- One half of a track's rear wheel. Two equal halves, turned face to face, make up the wheel.
- Datum: the track's middle plane. Both halves screw to a metal hub that holds the bearings. The hub's barrel is 40 mm across and reaches 40.5 mm each way; its central flange is 60 mm across and 10 mm thick, with six M5 threads on a 50 mm circle.
- A toothed belt 100 mm wide runs on its tooth tips at 88.5 mm diameter. Its back lies at 97.5 mm. The wheel must guide it at both edges.
- Frame plates stand 56.5 mm each side of the datum.
- The belt must slide off sideways with the hub left in place.
- Load: 3.6 kN of belt pull on the whole wheel, at 160 rpm.
- Water, grit and strong sun.
- 1,200 a year.

The belt has to come off past a guiding flange, which is why the wheel is split: removing the outer half takes its flange away.

HDPE suits the job because it does not rust and the pressure is low. Over the belt's width, 3,600 N on 88.5 x 100 mm is 0.4 MPa. Only the tooth tips bear, 3.5 mm in every 9.3 mm round the wheel, so under them it is 1.1 MPa. That is still low beside the 10 MPa or so at which hot HDPE yields. The plastic would creep round a pressed bearing in the sun, but here the metal hub has that duty.

Each half is turned in one shape. The running face is smooth, since this wheel transmits no torque. The two faces together are 101 mm wide, 1 mm more than the belt. The flange is 4 mm thick and 102 mm across, so it stands about 2 mm above the belt's back, and the wheel clears each frame plate by 2 mm.

Inside, a recess takes half of the hub's flange. The halves stop 0.4 mm apart, so the screws clamp them to the hub and not to each other. Each half has three screws, which use every second thread. A dish 14 mm deep sinks their heads.

The model, in build123d:

```python
"""Idler. Half of the wheel; z = 0 is the track's middle. The outer half goes in after the track."""

import math
from build123d import *

CLEAR = {3: 3.4, 4: 4.5, 5: 5.5, 6: 6.6}  # clearance holes of metric screws
LEAD = 0.5
BELT_PITCH = 10
BELT_LAND = 1
TOOTH_H = 2.5
DRIVE_TEETH, IDLER_TEETH = 42, 30
DRIVE_R, IDLER_R = (n * BELT_PITCH / (2 * math.pi) for n in (DRIVE_TEETH, IDLER_TEETH))  # pitch radii
WHEEL_W = 101
FLANGE_T = 4
IDLER_FLANGE, IDLER_DISH, DISH_FLOOR, DISH_DEPTH = 102, 80, 72, 14
HUB_D = 40
HUB_FLANGE = (60, 10)
HUB_PCD = 50
HUB_PLAY = 0.2
IDLER_D = 2 * (IDLER_R - BELT_LAND - TOOTH_H)
IDLER_W = WHEEL_W + 2 * FLANGE_T
DISH = IDLER_W / 2 - DISH_DEPTH


def bolt_circle(pcd, count=4, start=45):
    angles = [math.radians(start + 360 * k / count) for k in range(count)]
    return [(pcd / 2 * math.cos(a), pcd / 2 * math.sin(a)) for a in angles]


def section(*corners):
    """Half the section of a turned piece, through corners (diameter, z) or (diameter, z, chamfer)."""
    at, points = [Vector(c[0] / 2, 0, c[1]) for c in corners], []
    for k, corner in enumerate(corners):
        near = (at[k - 1], at[(k + 1) % len(at)])
        points += [at[k] + (q - at[k]).normalized() * corner[2] for q in near] if corner[2:] else [at[k]]
    return Face(Wire.make_polygon(points))


def idler_screws():
    """Of one half; the other half, turned over, takes the hub's threads between them."""
    return bolt_circle(HUB_PCD, 3, 30)


end, bore, recess, floor = IDLER_W / 2, HUB_D + HUB_PLAY, HUB_FLANGE[0] + 1, HUB_FLANGE[1] / 2
with BuildPart() as idler:
    revolve(section((bore, floor, LEAD), (bore, DISH), (DISH_FLOOR, DISH), (IDLER_DISH, end), (IDLER_FLANGE, end, 1), (IDLER_FLANGE, end - FLANGE_T),
                    (IDLER_D, end - FLANGE_T), (IDLER_D, HUB_PLAY, 1), (recess, HUB_PLAY), (recess, floor)))
    with Locations(*idler_screws()):
        Hole(CLEAR[5] / 2)

result = idler.part
```
